- Joins a toy's wheel hub to its driven axle, and keeps the hub on. The gearing behind it locks, so the joint has to slip when a child shoves the toy.
- The drive gives at most 2.5 N mm. The joint should hold 5 N mm and slip by 30, either way round, again and again.
- Datum: outer face of the chassis wall, distances outward.
- Axle: steel, Ø2, ending at 7.3 mm.
- Hub: bore Ø3.9 from 0.3 to 5.4 mm. Beyond that is an open recess with ten flat sides, corners on a Ø10 circle, out to 8.2 mm.
- A fixed leg covers the wheel from 9 mm outward.
- 400,000 a year.

The hub's ten sides can serve as detents, so one acetal moulding does the whole job; acetal springs back after many clicks. Two curved arms, 0.9 mm thick and 2.7 high, end in round pips that rest in opposite corners. Over each flat they bend about 0.35 mm, of which 0.14 is preload that takes up the play. I estimate a slip at 14 N mm. Tolerances and friction may spread that from 7 to 30, so it has to be tested.

A 3.8 mm sleeve carries the hub, and a 4.7 mm head keeps it from coming off. The bore is 1.96 mm, a press fit on the axle, and blind: the axle bottoms in it, which leaves 0.15 mm between sleeve and chassis without a gauge. The arms lie flat at the outer end, so a two-plate mould can part under them.

The model, in CadQuery:

```python
"""Clutch. Pressed on the axle until that bottoms in it. Its head keeps the hub on, and the pips of its arms are drawn into the hub's corners by the preload. z points outward, and z = 0 lies 2.8 mm outside the chassis wall's outer face."""

import math
import cadquery as cq

RIB_T = 1.1
FIT = 0.1
LEAD_IN = 0.3
WHEEL_Y = 15.3
TYRE_W = 4.6
HUB_FLANGE_T = 0.8
END_PLAY = 0.15
PRESS = 0.02
AXLE_D = 2
AXLE_END_Y = 19.8
CLUTCH_D, CLUTCH_HEAD_D, CLUTCH_Z, ARM_R, ARM_T, PIP_R, CLUTCH_PRELOAD = 3.8, 4.7, 2.7, 4.1, 0.9, 0.7, 0.14
HUB_FLATS = 10
HUB_CORNER_R = 5
TRAY_Y = 12.5

sleeve, top = TRAY_Y + END_PLAY - WHEEL_Y, TYRE_W + HUB_FLANGE_T
seated = HUB_CORNER_R - PIP_R / math.cos(math.pi / HUB_FLATS)
head_t = top - CLUTCH_Z
outer_r, inner_r = ARM_R + ARM_T / 2, ARM_R - ARM_T / 2
pip_x = seated + CLUTCH_PRELOAD

base = cq.Workplane("XY", origin=(0, 0, CLUTCH_Z))
arms = (
    base.moveTo(outer_r, 0)
    .threePointArc((0, outer_r), (-outer_r, 0))
    .threePointArc((-ARM_R, -ARM_T / 2), (-inner_r, 0))
    .threePointArc((0, inner_r), (inner_r, 0))
    .threePointArc((ARM_R, -ARM_T / 2), (outer_r, 0))
    .close()
    .extrude(head_t)
)
rib = base.center(0, ARM_R / 2).rect(RIB_T, ARM_R).extrude(head_t)
head = base.circle(CLUTCH_HEAD_D / 2).extrude(head_t)
pips = base.pushPoints([(-pip_x, 0), (pip_x, 0)]).circle(PIP_R).extrude(head_t)
pin = base.circle(CLUTCH_D / 2).extrude(sleeve - CLUTCH_Z).faces("<Z").edges().chamfer(LEAD_IN)

# The axle's bore, with a 30 degree lead-in at its mouth
bore_r, mouth_r = AXLE_D / 2 - PRESS, AXLE_D / 2 + FIT
bore_end = AXLE_END_Y - WHEEL_Y
bore = (
    cq.Workplane("XZ")
    .polyline([
        (0, sleeve),
        (mouth_r, sleeve),
        (bore_r, sleeve + (mouth_r - bore_r) / math.tan(math.radians(30))),
        (bore_r, bore_end),
        (0, bore_end),
    ])
    .close()
    .revolve(360, (0, 0), (0, 1))
)

result = head.union(rib).union(arms).union(pips).union(pin).cut(bore)
```
